One a year: the moving part of a spring-driven soil corer for use on Phobos. It carries a release unit, which holds the sample tube, and shoots it 40 mm forward.

Positions are along the barrel from its base, with the corer cocked.

- Barrel: aluminium 7075-T6, 30 bore up to 103, then a 5 mm lip with a 20.1 hole; it ends at 108. A rubber buffer fills 95 to 103, with a 21 mm hole.
- Behind: a stop at 3. Leave 1 mm to it, for cocking.
- Spring: 26.5 outside, seated at 3, and 44 long when cocked; 216 N, 4.9 J.
- Release pin: 4 mm, centred at 57, its tip 12 from the axis. It holds the piston back.
- Release unit: 14 across, 16 long, bonded in at the front. Its lead leaves sideways, 6 behind its front face, and must stay outside the barrel.

Expect dust, and no lubricant.

The piston has to slide, hold a spring and carry a socket, all on one axis, so I turn it from aluminium 7075-T6 and have it hard-anodised all over, 0.025 mm thick. Bare aluminium that runs dry on the barrel's aluminium can gall and seize, the more so in vacuum. The sizes below hold over the coat. Half of its thickness grows outward, so outside diameters are turned 0.025 mm under size, and bores 0.025 mm over.

A skirt of 29.9 runs in the 30 bore from 4 to 55, which leaves the 1 mm for cocking. Its 51 mm of length guides it well. Inside, a 27.4 bore takes the spring and ends in a seat at 47, where the spring is 44 long.

At 55 the skirt steps down to a 20 mm stem. The pin stands in front of that shoulder and overlaps it by 3 mm. After 40 mm of travel the same shoulder meets the buffer at 95. The stem slides in the lip's 20.1 hole, a second guide.

It ends at 122, with a socket 14.06 across and 16 deep. The 3 mm hole for the lead then lies at 116, clear of the barrel's nose even when cocked.

CAD program (build123d, mm):

```python
"""Corer piston."""

from types import SimpleNamespace as Sizes
from build123d import *

SMALL = Sizes(od=68, pilot=30, journal=25, race=37, cavity=39, sensor=31, centre=11, spline=50, spline_t=6, spline_bolts=44, spline_holes=8, cup=35, boss=23,
              boss_bolts=17, boss_holes=6, boss_screw=4, end=-63.5, mount_bolts=59, mount_screw=3, out_bolts=46, out_screw=4, offset=48, ratio=100)
PISTON_Z = 55
SPRING_SEAT = 47
STEM_D = 20
STEM_END = 122
COCKING = 1
ALU_STRONG = "aluminium 7075-T6"
BARE = "aluminium"
HANGING = (Align.CENTER, Align.CENTER, Align.MAX)
PIECES = {}


def piece(entry, name=None):
    """Lists a make_ function in the parts list, under its own name."""
    def listed(make):
        make.piece = name or make.__name__[5:].replace("_", " ").capitalize()
        PIECES[make.piece] = entry if "bought" in entry else {"folder": make.__name__[5:], **entry}
        return make
    return listed


def made(material, finish=BARE, **more):
    return piece({"material": material, "finish": finish, **more})


def outline(points, plane=Plane.XY):
    """A sketch within these corners."""
    area = sum(a[0] * b[1] - b[0] * a[1] for a, b in zip(points, [*points[1:], points[0]]))
    with BuildSketch(plane) as sketch:
        Polygon(*(points if area > 0 else points[::-1]), align=None)
    return sketch.sketch


def profile(*steps):
    """The half section of a round piece from (diameter, z) corners; a third number chamfers that corner."""
    points, at = [], [Vector(d / 2, z) for d, z, *_ in steps]
    for k, step in enumerate(steps):
        ways = [(at[n % len(at)] - at[k]).normalized() * step[2] for n in (k - 1, k + 1)] if len(step) > 2 else [Vector()]
        points += [((at[k] + way).X, (at[k] + way).Y) for way in ways]
    return outline(points, Plane.XZ)


def drilled(d, depth):
    """Holes down from the current locations."""
    Cylinder(d / 2, depth, align=HANGING, mode=Mode.SUBTRACT)


CORE_SOCKET = 14
CORE_LEAD = Pos(0, -STEM_D / 2, STEM_END - 6) * Rot(90, 0, 0)


@made(ALU_STRONG, "dark grey hard anodising")
def make_corer_piston():
    """Its skirt runs in the barrel, round the spring; its stem holds the core tube's release unit. Its sizes hold over the coat, which is 0.025 thick and keeps it from galling."""
    skirt, low, seat = SMALL.pilot - 0.1, 3 + COCKING, CORE_SOCKET + 0.06
    with BuildPart() as part:
        revolve(profile((27.4, low), (skirt, low, 0.3), (skirt, PISTON_Z, 0.3), (STEM_D, PISTON_Z), (STEM_D, STEM_END, 0.5), (seat, STEM_END, 0.3), (seat, STEM_END - 16), (0, STEM_END - 16),
                        (0, SPRING_SEAT), (27.4, SPRING_SEAT)), Axis.Z)
        with Locations(CORE_LEAD):
            drilled(3, STEM_D / 2)
    return part.part


result = make_corer_piston()
```
